Inside a lamp's ball head, this part turns the push of a lock screw into lift. It slides in grease on a flat floor in a 19.25 mm bore; the datum is the floor's centre, with x along the push. An M4 screw with a 3.1 mm tip pushes with 500 N, 3.5 mm above the floor, and meets the part at x = −7 mm. Above lies a cup whose underside slopes at 25°, 4.5 mm high on the axis and falling towards +x; it bears with 600 N. The part moves 1 mm back and 0.8 mm forward, and must slip back when the screw is loosened. It must also stop the cup from turning under 0.7 N m. For that, the cup has a 3.2 mm slot on the +x side, 5 mm high, and the bore a round-ended 3.175 mm keyway, 4.5 mm high and ending at x = 12.8 mm. Yearly need: 200,000.

Die-cast zinc suits a small, thick part that takes a steel screw's tip. The 500 N on a 3.1 mm tip is 66 MPa. That will mark the flat in time, but 0.8 mm of forward travel is in reserve.

- **Slope.** It matches the cup's 25°. With a friction of 0.15 on both faces, a wedge below about 17° would stay stuck; this one releases. Each millimetre lifts the cup 0.47 mm.
- **Outline.** Two arcs of the bore's radius, set 1 mm either side of centre, let it fit the bore at both ends of its travel.
- **Heel.** It is cut to a flat at x = −7 mm, tall enough for the whole tip to bear.
- **Key.** It is 2.8 mm wide and 4 mm high, and reaches x = 11.7 mm, through the cup's slot into the keyway. The 0.7 N m puts about 65 N on it, or 6 MPa in shear.

The middle is cored out, with a web left in line with the screw.

The part in OpenSCAD (millimetres):

```openscad
// Wedge.

$fn = 96;
eps = 0.01;

DRAFT = 1;
RIB_DRAFT = 0.5;
PLAY = 0.2;  // the web is this much narrower than the key
BASE_H = 8.5;
PLUG_M = 20;
PLUG_PITCH = 0.75;
BORE_D = PLUG_M - PLUG_PITCH;
LOCK_Z = 12;
// the wedge runs in grease
SLOPE = 25;
SLOPE_Z = 13;
WEDGE_W = 18.6;
WEDGE_HEEL = 7;
WEDGE_TRAVEL = 1;  // back from the locked place
// the wedge's key passes through the cup's skirt into the housing
KEY_W = 2.8;
KEY_TIP = 11.7;
KEY_TOP = 12.5;
KEY_R = 0.8;

high = SLOPE_Z - BASE_H;

// it fits the bore at either end of its travel
module lens() {
    inset = 2 * high * tan(DRAFT);
    intersection() {
        for_travel(-WEDGE_TRAVEL, inset);
        for_travel(WEDGE_TRAVEL, inset);
        linear_extrude(2 * high, scale = [1, 1 - 2 * inset / WEDGE_W])
            square([2 * BORE_D, WEDGE_W], center = true);
    }
}

module for_travel(x, inset) {
    translate([x, 0, 0])
        cylinder(h = 2 * high, r1 = BORE_D / 2, r2 = BORE_D / 2 - inset);
}

bore_r = 10.5 / 2;

module bore() {
    widen = tan(2 * DRAFT);
    translate([0, 0, -eps])
        cylinder(
            h = 2 * high + 2 * eps,
            r1 = bore_r - eps * widen,
            r2 = bore_r + (2 * high + eps) * widen
        );
}

module rib() {
    inset = 2 * high * tan(2 * DRAFT);
    width = KEY_W - PLAY;
    linear_extrude(2 * high, scale = [1 - inset / WEDGE_HEEL, 1 - 2 * inset / width])
        square([2 * WEDGE_HEEL, width], center = true);
}

// side view: the slope that the cup rides on, and the flat that the screw's tip pushes on
rise = tan(SLOPE);
lean = tan(RIB_DRAFT);
lock = LOCK_Z - BASE_H;
top_x = (-WEDGE_HEEL + lean * (high - lock)) / (1 + lean * rise);

module side() {
    rotate([90, 0, 0])
        linear_extrude(2 * WEDGE_W, center = true)
            polygon([
                [-WEDGE_HEEL + lean * (-1 - lock), -1],
                [BORE_D / 2, -1],
                [BORE_D / 2, high - rise * BORE_D / 2],
                [top_x, high - rise * top_x],
            ]);
}

module key() {
    h = KEY_TOP - BASE_H;
    hull()
        for (x = [KEY_R, KEY_TIP - KEY_R], y = [-1, 1] * (KEY_W / 2 - KEY_R))
            translate([x, y, 0])
                cylinder(h = h, r1 = KEY_R, r2 = KEY_R - h * tan(DRAFT));
}

union() {
    intersection() {
        union() {
            difference() {
                lens();
                bore();
            }
            rib();
        }
        side();
    }
    key();
}
```
